- Sacrificial buffer at the end stops of a welding robot's two strongest axes, two at each.
- It sits on a flat seat between a fixed lug and a steel striker. Their faces are 40 apart at first contact.
- Two M3 threads in the seat, 9 deep, 8.7 from the lug's face and 22.6 apart.
- Must absorb 720 J once, without loading lug or striker beyond 55 kN.
- Height over the seat, with screw heads: 15 at most.
- Must not splinter. A new one goes on after each crash.
- Welding shop air. 3,600 a year, plus spares.

720 J within 55 kN needs a long, even crush, which a ring squeezed across its diameter gives. It fills the 40 mm gap. A bore of 24 lets it close by 24, so it must average 30 kN.

The wall is 8 on a mean radius of 16, and the ring is 12 high. It starts to give at 12 × 8² / 16 × 250 MPa = 12 kN. The force then climbs as the steel hardens and the ring flattens. I estimate 32 kN on average, or 770 J, which wants a crush test.

Flattening such a thick wall strains its skin by 4/16 = 25% and more, so the steel must be very ductile: annealed 304. Seamless tube has the section already; sawing and two drilled holes finish it.

The 3.4 holes lie at 45° to the push, where the wall bends least.

The part in CadQuery (millimetres):

```python
"""Crush ring."""

import math
import cadquery as cq


def polar(r, angle, about=(0, 0)):
    return about[0] + r * math.cos(math.radians(angle)), about[1] + r * math.sin(math.radians(angle))


CLEAR = {3: 3.4, 4: 4.5, 5: 5.5, 6: 6.6, 8: 9, 10: 11, 12: 13.5}
CRUSH_D, CRUSH_BORE, CRUSH_WIDTH = 40, 24, 12
CRUSH_SCREWS = [polar((CRUSH_D + CRUSH_BORE) / 4, angle) for angle in (45, 135)]  # where the wall isn't bent; a ring's y looks at its lug


def ring(bore, outer, width):
    return cq.Workplane("XY").circle(outer / 2).circle(bore / 2).extrude(width)


crush = (
    ring(CRUSH_BORE, CRUSH_D, CRUSH_WIDTH)
    .cut(cq.Workplane("XY").pushPoints(CRUSH_SCREWS).circle(CLEAR[3] / 2).extrude(CRUSH_WIDTH))
)

result = crush
```
